- Corner joint between the deck of a small indoor robot and an upright side plate, one at each of four corners.
- Datum: the line where the deck's underside would meet the plate's inner face.
- Deck screw: M4, 14 mm inboard of the datum. Plate screw: M4, 16.5 mm below it. Both lie in the same cross plane, with 12 mm washers.
- The deck's edge stops 8.5 mm inboard and the plate's edge 10 mm below, so the corner itself is free.
- The side plates must be set parallel at assembly, by about 1 mm either way at each screw.
- Bending: up to 134 N mm at the deck screw, from the floor's push on the track and its sideways friction in a turn.
- Below 24.3 mm the space at the plate is taken by a motor.
- 20,000 a year.

Twenty thousand identical angles a year suit a progressive die: pierce, blank and one bend, then tumbling to take off the burrs. Stainless 304 needs no coating.

The strip is 1.5 mm thick and 15 mm wide, enough to seat a 12 mm washer. Across a slot 10.5 mm of width remains, so 134 N mm gives 134 / 3.9 = 34 MPa. The bend has a 2 mm inside radius.

Each leg is 23 mm long, which stops 1.3 mm above the motor, and ends in a full round. The slots are 4.5 mm wide with end centres 13 and 17.5 mm from the corner. In them the deck screw at 14 and the plate screw at 16.5 mm each have at least 1 mm of travel both ways. The motor is screwed to the plate and rises with it, so 0.3 mm is left above it with the plate raised by 1 mm. A leg of 23.5 mm would meet it after 0.8 mm, 0.2 mm short of the 1 mm needed. With the plate lowered by 1 mm, the rim of its washer overhangs the leg's end by 0.5 mm, but the nut still bears fully over the leg. Equal legs mean that the bracket fits any corner either way round.

The model, in build123d:

```python
"""Bracket. The outer corner lies on the y axis; the legs run along -x and -z."""

from build123d import *

BRACKET_T, BRACKET_W, BRACKET_LEG, BRACKET_R = 1.5, 15, 23, 2
SLOT_W, SLOT_FROM, SLOT_TO = 4.5, 13, 17.5     # centres of a slot's ends, from the outer corner

straight = BRACKET_LEG - BRACKET_W / 2
with BuildPart() as bracket:
    with BuildSketch(Plane.XZ) as section:
        Rectangle(straight, straight, align=Align.MAX)
        with Locations((-BRACKET_T, -BRACKET_T)):
            Rectangle(straight, straight, align=Align.MAX, mode=Mode.SUBTRACT)
        fillet(section.vertices().sort_by_distance((0, 0))[0], BRACKET_R + BRACKET_T)
        fillet(section.vertices().sort_by_distance((-BRACKET_T, -BRACKET_T))[0], BRACKET_R)
    extrude(amount=BRACKET_W / 2, both=True)
    legs = (Plane((0, 0, 0), (-1, 0, 0), (0, 0, -1)), Plane((0, 0, 0), (0, 0, -1), (-1, 0, 0)))
    with BuildSketch(*legs):
        with Locations((straight, 0)):
            Circle(BRACKET_W / 2)
    extrude(amount=BRACKET_T)
    with BuildSketch(*legs):
        with Locations(((SLOT_FROM + SLOT_TO) / 2, 0)):
            SlotCenterToCenter(SLOT_TO - SLOT_FROM, SLOT_W)
    extrude(amount=BRACKET_T, mode=Mode.SUBTRACT)

result = bracket.part
```
